A sprung pin holds a collet indexer's spindle at each stop by dropping into the index plate. Heights are from the plate's face.
- Plate holes: 6.13 mm at the mouth, narrowing 4° a side, 4.5 mm deep, on a 39 mm radius. Closed holes contain screw tips that may stand slightly proud; the pin must slide over them.
- Guides: a bush with an 8.00 mm bore from 0.5 to 11.5 mm, then an 8.03 mm hole that ends at 52 mm.
- A 12-tooth pinion, module 0.8, profile shift 0.3, lifts the pin 2.7 mm. Its axis is at 19.5 mm, 8.24 mm from the pin's.
- The spring is 7.5 mm outside and 5.1 mm inside. It gives 61 N at 23.2 mm long, against the end of the hole.
- 30 N m on the spindle must not lift the pin, and shake stays within 2 arc minutes.
- Coolant and chips; 500 a year.

At 39 mm radius, 30 N m pushes the pin sideways with 770 N. Its tip has the same 4° taper as the holes, so it seats without play. The taper lifts it with 770 × tan 4° = 54 N, less than the spring's 61 N.

The tip goes in 2.2 mm, so a 2.7 mm lift clears the plate by 0.5 mm. Above the taper, at 6.27 mm diameter, bending is about 770 N × 2 mm / 24 mm³ = 64 MPa. The end is flat over 4.8 mm, with a shallow slope round it that rides over proud screw tips.

The body is ground to 7.99 mm, leaving 0.01 mm of play in the bush. Six rack gaps are milled into its side for the pinion, which also stops the pin turning.

A shoulder 31 mm from the tip sets the spring to 23.2 mm. Beyond it, a 4.5 mm tail keeps the spring straight.

The pin slides and knocks at every index, so it is O1 tool steel, turned, hardened and ground.

The part in CadQuery (millimetres):

```python
"""Index pin, from its tip up; when it is in, the plate's face is at z = 2.2.

THRUST_Z (the plate's face) and PINION_Z count from the indexer's rear face, 76 mm below the plate's face.
"""

from math import pi, radians, tan
import cadquery as cq


def slope(angle):
    return tan(radians(angle))


FINE = 0.01  # play, on the diameter, in the fits that set the division, which are ground to match
THRUST_Z = 76
HOLE_D, HOLE_L, HOLE_TAPER = 5.5, 4.5, 4
HOLE_MOUTH = HOLE_D + 2 * HOLE_L * slope(HOLE_TAPER)
PIN_D, PIN_IN, PIN_BODY, PIN_TAIL_D, PIN_L = 8, 2.2, 31, 4.5, 47
PIN_TIP_D, PIN_LEAD = 4.8, 0.2  # rides over masking screws that are not quite flush
PIN_Z = THRUST_Z - PIN_IN
MODULE = 0.8
RACK_GAPS = 6
RACK_PITCH = pi * MODULE
RACK_LINE = PIN_D / 2 - MODULE
PINION_Z = 95.5
RACK_MIDDLE = PINION_Z - PIN_Z - RACK_PITCH / 2


def section(outside):
    """Half section of a round piece; the outline is (diameter, height), from the bottom up."""
    points = [(d / 2, z) for d, z in outside]
    return cq.Workplane("XZ").polyline([*points, (0, outside[-1][1]), (0, outside[0][1])]).close()


PIN_TAPER = [(HOLE_MOUTH + 2 * (z - PIN_IN) * slope(HOLE_TAPER), z) for z in (PIN_LEAD, PIN_IN + 1)]
PIN_OUTSIDE = [(PIN_TIP_D, 0), *PIN_TAPER, (PIN_D - FINE, PIN_IN + 2), (PIN_D - FINE, PIN_BODY - 0.3), (PIN_D - 0.6, PIN_BODY),
               (PIN_TAIL_D, PIN_BODY), (PIN_TAIL_D, PIN_L - 0.5), (PIN_TAIL_D - 1, PIN_L)]

pin = section(PIN_OUTSIDE).revolve(360, (0, 0, 0), (0, 1, 0))

flank = [(h, RACK_PITCH / 4 + h * slope(20)) for h in (1.25 * MODULE, -1.25 * MODULE)]
gaps = (
    cq.Sketch()
    .rarray(1, RACK_PITCH, 1, RACK_GAPS)
    .polygon([*flank, *[(h, -w) for h, w in reversed(flank)], flank[0]])
    .reset()
)
rack = (
    cq.Workplane("YZ", origin=(0, RACK_LINE, RACK_MIDDLE))
    .placeSketch(gaps)
    .extrude(PIN_D, both=True)
)

result = pin.cut(rack)
```
